A DIN-rail timer's right side needs a screwless lid to trap board, terminals, dials and latch. In mm: y rearward from rail face, z up from base, d inward from lid seat. Neighbours leave 1.1 outside.

Rear edge (y,z): (5.5,0) (5.5,25.7) (1.15,27.3) (0,27.3) (0,62.7) (1.15,62.7) (1.15,61.4) (2.1,60.8) (2.8,60.8) (5.5,63.2) (5.5,79) (3,90). Bay corners: (-2.5,78.75) (-23,67.5) (-22.5,22.5) (-1.5,11.25); backs run 11.25 outward, the last 3.1 set 2.1 forward. Nose: y=-58.8..-43.5, z=23.6..66.4.

Ø2 holes: (0.8,87.4) (0.7,67) (-3.8,22.9). Windows (y,z,d), d±0.8, 3.6 wide, 1.1 deep: (-49.8,67.5,1.05) (-49.8,22.5,1.05) (-12.3,11.25,9.55) (5.5,75.5,9.55); nose walls flex.

Board, d=12.65, held at: (-48.8,64.3) (-44.2,26.3) (-19.5,66.8) (-23.5,31.4).

Dials (z,d): (59.3,9.15) (50.5,8.45) (41.7,9.15). Grooves y=-58.8..-56.75, Ø2.25 cores, end stops ±30° from -d. Outer dials click: Ø5.2 ridges, y=-55.75..-52.95, valleys ±80° from -d.

Latch: rear y=4.1, lug stopping at z=22.04 under 20 N. Ø3.4 coil: y=0.15, d=7.65, z=12.44..24.44.

Lengthen creepage from mains board to rail wall, y=-1.1. 60°C; 200,000 a year.

One moulding can locate, snap and retain, and 200,000 a year pays for its tool. Flame-retardant polycarbonate suits a springy wall beside mains parts.

The plate uses the full 1.1 mm. Three 1.8 mm pegs locate it and four barbs hold it. The rear barbs sit on arms 1.2 mm thick. Hooking about 0.5 mm strains them 3 x 1.2 x 0.5 / (2 x 8.9²) = 1.1%. The nose barbs are short, because the body's wall flexes there.

Four posts end 0.1 mm above the board, so they limit its movement without keeping the lid from seating.

A 1.8 mm thick tooth enters each dial's groove. Its flanks point at the dial's axis, so they serve as end stops. Two fingers, also 1.8 mm thick, click over the ridges: 0.3 mm of lift, 8.75 mm from the root, strains them 1.1%.

Ribs guide the latch, centre its coil and end its travel. A lip 2 mm deep, just inside the rail wall, adds about 4 mm to the creepage path over the lid's face to the seam. It doesn't lengthen the path along the rail wall, but that already runs 12.65 mm from the board to the seam, where reinforced insulation on 250 V mains needs 5 to 8 mm, depending on pollution.

The part in build123d (millimetres):

```python
"""Side lid. The right side; y and z are the brief's, and x runs to the right from the middle of the housing, so d = 7.65 - x"""

from math import radians, tan
from build123d import *

WIDTH, HEIGHT, WALL, DRAFT, PLAY, EDGE = 17.5, 90, 1.1, 0.5, 0.1, 0.3
SIDE, MID = WIDTH / 2, HEIGHT / 2
INNER = SIDE - WALL
BACK, BACK_TOP, BACK_KNEE = 5.5, 3, 79
FACE, FACE_WALL, NOSE = -60, 1.3, 45
NOSE_LO, NOSE_HI = MID - NOSE / 2, MID + NOSE / 2
PEGS = [(0.8, 87.4, 1.4), (0.7, 67, 1.7), (-3.8, 22.9, 1.7)]  # y, z; the third number isn't used here
PEG_D = 1.8
PEG_L = 2.8
WINDOW_X = 6.6
WINDOW_Y = -49.8
WINDOW_W = 1.6
WINDOW_L = 3.6
BARB, BARB_L, CLIP_T, CLIP_X, CLIP_Y, CLIP_Z = 0.4, 1.3, 1.2, -1.9, -12.3, 75.5
RECESS, LIP, HOOK, HOOK_TIP, HOOK_HEEL, FOOT_HEEL = 35.4, 1.15, 1.9, 2.8, 63.2, 25.7
RAIL_LO, RAIL_HI = MID - RECESS / 2, MID + RECESS / 2
LATCH_BACK = 4.1
TRAVEL = 2.4
GUIDE_H = 2.5
COIL_D = 3.4
COIL_L = 12
COIL_Y = 0.15
COIL_Z = 12.44
BAY_H = NOSE_LO / 2
NOTCH_L = 2.1
NOTCH_H = 3.1
STEP_LO, STEP_HI = BAY_H, HEIGHT - BAY_H
TERMINAL_HI = -2.5
TERMINAL_LO = -22.5
BLANK_L, BLANK_HI, BLANK_LO = 20.5, -23, -1.5
SHOULDER = BLANK_HI - BLANK_L
CLIPS = [Location((WINDOW_X, WINDOW_Y, NOSE_HI)), Location((WINDOW_X, WINDOW_Y, NOSE_LO), (180, 0, 0)),
         Location((CLIP_X, CLIP_Y, STEP_LO), (180, 0, 0)), Location((CLIP_X, BACK, CLIP_Z), (-90, 0, 0))]
INDEX = 40
SEVEN = [90 + INDEX * k for k in range(-3, 4)]
DIALS = {"range": (-1.5, 59.3, SEVEN), "time": (-0.8, 50.5, range(-10, 191, 20)), "function": (-1.5, 41.7, SEVEN)}
NECK_D = 5.2
TOOTH_T, TOOTH_TIP, TOOTH_ANGLE = 1.8, 1.35, 60
WHEEL_Y = -55.75
WHEEL_L = 2.8
FINGER_T = 1.8
CLICK = 0.3
CLICK_ANGLE = 80
SELECTORS = {"range": -1, "function": 1}  # the side on which the detent finger lies
HINGE_Y = -64
BOARD_X = -6
BOARD_T = 1
POST_D = 2.6
BOARD_TOP = BOARD_X + BOARD_T
POSTS = [(-48.8, 64.3), (-44.2, 26.3), (-19.5, 66.8), (-23.5, 31.4)]  # y, z
LID_SEAT = Plane.YZ.offset(INNER)
FRONT = Plane.XZ.offset(-FACE)


def span(u0, u1, v0, v1, mode=Mode.ADD):
    """A rectangle from edge to edge."""
    with Locations(((u0 + u1) / 2, (v0 + v1) / 2)):
        return Rectangle(abs(u1 - u0), abs(v1 - v0), mode=mode)


def outline(*points, mode=Mode.ADD):
    """A polygon where it is drawn, anticlockwise."""
    return Polygon(*points, align=None, mode=mode)


def drafted(sketch, amount, angle=DRAFT, mode=Mode.ADD):
    """Extrudes a sketch with its walls leaning inward, to leave the mould"""
    plane = sketch.workplanes[0] if amount > 0 else -sketch.workplanes[0]
    for prism in extrude(amount=amount, mode=Mode.PRIVATE).solids():
        add(prism.draft([f for f in prism.faces() if abs(f.normal_at().dot(plane.z_dir)) < 0.5], plane, angle), mode=mode)


def bay_corners(y, z, way):
    """A bay's back wall and overhang, from its floor outward."""
    under = z + way * (BAY_H - NOTCH_H)
    return [(y, z), (y, under), (y - NOTCH_L, under), (y - NOTCH_L, z + way * BAY_H)]


PROFILE = [(BACK, 0), (BACK, FOOT_HEEL), (LIP, RAIL_LO), (0, RAIL_LO), (0, RAIL_HI), (LIP, RAIL_HI), (LIP, RAIL_HI - HOOK + 0.6),
           (HOOK_TIP - 0.7, RAIL_HI - HOOK), (HOOK_TIP, RAIL_HI - HOOK), (BACK, HOOK_HEEL), (BACK, BACK_KNEE), (BACK_TOP, HEIGHT),
           *bay_corners(TERMINAL_HI, STEP_HI, 1)[::-1], *bay_corners(BLANK_HI, NOSE_HI, 1)[::-1], (HINGE_Y, NOSE_HI), (HINGE_Y, NOSE_LO),
           *bay_corners(TERMINAL_LO, NOSE_LO, -1), *bay_corners(BLANK_LO, STEP_LO, -1)]


def latch_ribs(plane, way):
    """On the lid's inner face: the latch's rear guide, and the rib that centres its spring and ends its travel."""
    with BuildPart() as ribs:
        with BuildSketch(plane):
            span(LATCH_BACK + 0.15, BACK - 0.2, 0.5, FOOT_HEEL - 0.2)
        extrude(amount=way * GUIDE_H)
        with BuildSketch(plane) as plan:
            span(COIL_Y - 0.6, COIL_Y + 0.6, COIL_Z + 2, COIL_Z + COIL_L - TRAVEL)
        drafted(plan, way * (INNER - COIL_D / 2 - 2 * PLAY))
    return ribs.part


def dial_teeth():
    """Each tooth enters a dial's groove: it keeps the dial in, and its flanks are the dial's end stops."""
    flank = tan(radians(TOOTH_ANGLE / 2))
    with BuildPart() as teeth:
        with BuildSketch(LID_SEAT) as plan:
            span(FACE + FACE_WALL, FACE + FACE_WALL + TOOTH_T, NOSE_LO, NOSE_HI)
        drafted(plan, -SIDE)
        with BuildSketch(FRONT):
            for x, z, _ in DIALS.values():
                outline(*[(x + u, z + way * u * flank) for u, way in ((TOOTH_TIP, 1), (TOOTH_TIP, -1), (INNER - x, -1), (INNER - x, 1))])
        extrude(amount=FACE, mode=Mode.INTERSECT)
    return teeth.part


def detent_finger(name):
    """Its nub clicks over a ridge of the selector's wheel midway between two ticks."""
    (x, z, _), side, face = DIALS[name], SELECTORS[name], NECK_D / 2 + PLAY
    nub = Vector(NECK_D / 2 - CLICK, 0).rotate(Axis.Z, CLICK_ANGLE)
    with BuildPart() as finger:
        with BuildSketch(Plane.YZ.offset(INNER - x)) as plan:
            span(2 * PLAY - WHEEL_L / 2, WHEEL_L / 2 - 2 * PLAY, face, face + FINGER_T)
        drafted(plan, x - INNER - 0.5)
        with BuildSketch(Plane.XZ), Locations(nub):
            outline((-PLAY / 2, 0), (PLAY / 2, 0), (0.65, 0.6), (-0.65, 0.6))
        extrude(amount=WHEEL_L / 2 - EDGE, both=True)
    return Location((x, WHEEL_Y + WHEEL_L / 2, z), (90 - 90 * side, 0, 0)) * finger.part


def lid_barb(clip):
    """Short in the nose, whose wall gives, and on a springy arm at the rear."""
    root, catch, top, width = INNER - clip.position.X, WINDOW_W / 2 - 0.15, -WALL - PLAY, WINDOW_L - 4 * PLAY
    with BuildPart() as barb:
        with BuildSketch(Plane.YZ.offset(root)) as plan:
            span(-width / 2, width / 2, top - CLIP_T, top)
        drafted(plan, catch - root)
        with BuildSketch(Plane.XZ), Locations((catch, top)):
            outline((0, -CLIP_T + PLAY), (0, PLAY + BARB), (-EDGE, PLAY + BARB), (-BARB_L, -2 * PLAY), (-BARB_L, -CLIP_T + PLAY))
        extrude(amount=width / 2 - PLAY, both=True)
    return clip * barb.part


edge = NOSE / 2 - WALL - PLAY
with BuildPart() as lid:
    with BuildSketch(LID_SEAT) as plan:
        outline(*PROFILE)
        span(HINGE_Y, SHOULDER + PLAY, 0, HEIGHT, Mode.SUBTRACT)
        span(FACE + FACE_WALL, SHOULDER + PLAY, MID - edge, MID + edge)
        fillet(plan.vertices().group_by(Axis.X)[0], WALL / 2)
    extrude(amount=WALL)
    fillet([e for e in lid.edges().group_by(Axis.X)[-1] if e.center().Y > -1], EDGE)
    with BuildSketch(LID_SEAT), Locations([peg[:2] for peg in PEGS]):
        Circle(PEG_D / 2)
    extrude(amount=-PEG_L)
    chamfer(lid.edges().group_by(Axis.X)[0], EDGE)
    with BuildSketch(LID_SEAT) as plan, Locations(POSTS):
        Circle(POST_D / 2)
    drafted(plan, BOARD_TOP + PLAY - INNER, 1)
    add(latch_ribs(LID_SEAT, -1))
    # A lip lengthens the creepage path over the lid's face to the rail
    with BuildSketch(LID_SEAT):
        span(-2 * WALL - 0.15, -WALL - 0.15, RAIL_LO + 1, RAIL_HI + 2)
    extrude(amount=-2)
    add(dial_teeth())
    add([detent_finger(name) for name in SELECTORS])
    add([lid_barb(clip) for clip in CLIPS])

result = lid.part
```
